A steering tiller folds between two of these. Each stands on one side of a steel block, 50 mm wide and 70 mm long, on top of the steering pin. Take as datum the M10 bolt that crosses block and pin: the block reaches 55 mm below it and 23 above. The tiller's M12 hinge bolt lies 100 mm behind and 140 above. A 10 mm locking pin holds the tiller at 50.6 behind and 115.9 above when lowered, or 77.6 and 89.8 when raised. A 12 mm round stop for both ends of the fold sits at 127.6 and 113.4. Someone may lean on the grip with 500 N, 690 mm behind the hinge. Yearly need: 300.

Leaning on the grip gives 500 N × 0.69 m = 345 N·m about the hinge. The locking pin holds that at 55 mm radius: 6.3 kN, half in each cheek. In 8 mm plate the pin's hole sees 39 MPa. Lowered, the arm also lies on the stop, whose lever about the hinge is only 13 mm. With the pin out, or still within its play, the stop and the hinge bolt take it all: 26 kN each, 13 kN in each cheek, or 137 MPa in their holes.

Just above the block the cheek is about 60 mm wide. Each takes 198 N·m there, or 41 MPa, in the plate's own plane, where it is stiff. S355 is ample and welds to the block.

All five holes lie in one flat plate, so laser cutting places hinge, stop and both lock positions together: 12.4 mm for hinge and stop, 10.4 for the lock and 11 for the cross bolt. The outline wraps round them with large radii, and a 25 mm hollow at the rear joins the wide top to the narrow foot. It is painted.

The part in build123d (millimetres):

```python
"""Foot cheek. y runs forward from the steering pin's axis and z up from the floor; the M10 cross bolt, the brief's datum, is at y = 0, z = 700."""

from math import acos, atan2, cos, dist, pi, radians, sin
from build123d import *

CLEAR = {3: 3.4, 4: 4.5, 5: 5.5, 6: 6.6, 8: 9, 10: 11, 12: 13}
WHEELBASE = 940
STAB_POST_D = 12
FOOT_Z = 645
FOOT_L = 70
FOOT_BOLT_Z = (667, 700)
FOOT_CHEEK_T = 8
TILLER_Y, TILLER_Z, TILLER_RISE, TILLER_FOLD = -1040, 840, 26, 40
TILLER_H = 60
TILLER_LOCK = 55
TILLER_POST_R = (TILLER_H + STAB_POST_D) / 2 / cos(radians(TILLER_FOLD / 2))  # one post ends the fold both ways


def spot(frame, x, y, z):
    return (frame * Pos(x, y, z)).position


def polar(r, angle):
    return r * cos(radians(angle)), r * sin(radians(angle))


TILLER_POST = spot(Pos(0, TILLER_Y + WHEELBASE, TILLER_Z), 0, *polar(TILLER_POST_R, -90 - TILLER_RISE - TILLER_FOLD / 2))


def chained(ends):
    edges = []
    for (start, middle, end), following in zip(ends, ends[1:] + ends[:1]):
        if middle is not None:
            edges.append(Edge.make_three_point_arc(start, middle, end))
        if (following[0] - end).length > 1e-6:
            edges.append(Edge.make_line(end, following[0]))
    face = Face(Wire(edges))
    return face if face.normal_at().Z > 0 else -face


class Wrap(BaseSketchObject):
    """Tangents drawn anticlockwise round points (x, y) and circles (x, y, radius); a negative radius is a hollow."""

    def __init__(self, *circles, mode=Mode.ADD):
        circles = [(*c, 0)[:3] for c in circles]
        normals = [atan2(b[1] - a[1], b[0] - a[0]) - acos((a[2] - b[2]) / dist(a[:2], b[:2])) for a, b in zip(circles, circles[1:] + circles[:1])]
        ends = []
        for (x, y, r), come, go in zip(circles, normals[-1:] + normals, normals):
            sweep = (go - come) % (2 * pi) - (2 * pi if r < 0 else 0)
            start, middle, end = (Vector(x + r * cos(a), y + r * sin(a)) for a in (come, come + sweep / 2, go))
            ends.append((start, middle if r else None, end))
        super().__init__(chained(ends), mode=mode)


def holes(d, *points):
    with Locations(*points):
        Circle(d / 2, mode=Mode.SUBTRACT)


hinge, half = (TILLER_Y + WHEELBASE, TILLER_Z), FOOT_L / 2 - 5
locks = [tuple(a + b for a, b in zip(hinge, polar(TILLER_LOCK, -TILLER_RISE - fold))) for fold in (0, TILLER_FOLD)]
with BuildPart() as part:
    with BuildSketch(Plane.YZ):
        Wrap((half - 5, FOOT_Z + 11, 5), (half - 55, 780, 55), (*hinge, 30), (TILLER_POST.Y, TILLER_POST.Z, 14), (-88, 775, 20), (-half - 25, 715, -25), (5 - half, FOOT_Z + 11, 5))
        holes(12.4, hinge, (TILLER_POST.Y, TILLER_POST.Z))
        holes(10.4, *locks)
        holes(CLEAR[10], (0, FOOT_BOLT_Z[1]))
    extrude(amount=FOOT_CHEEK_T / 2, both=True)

result = part.part
```
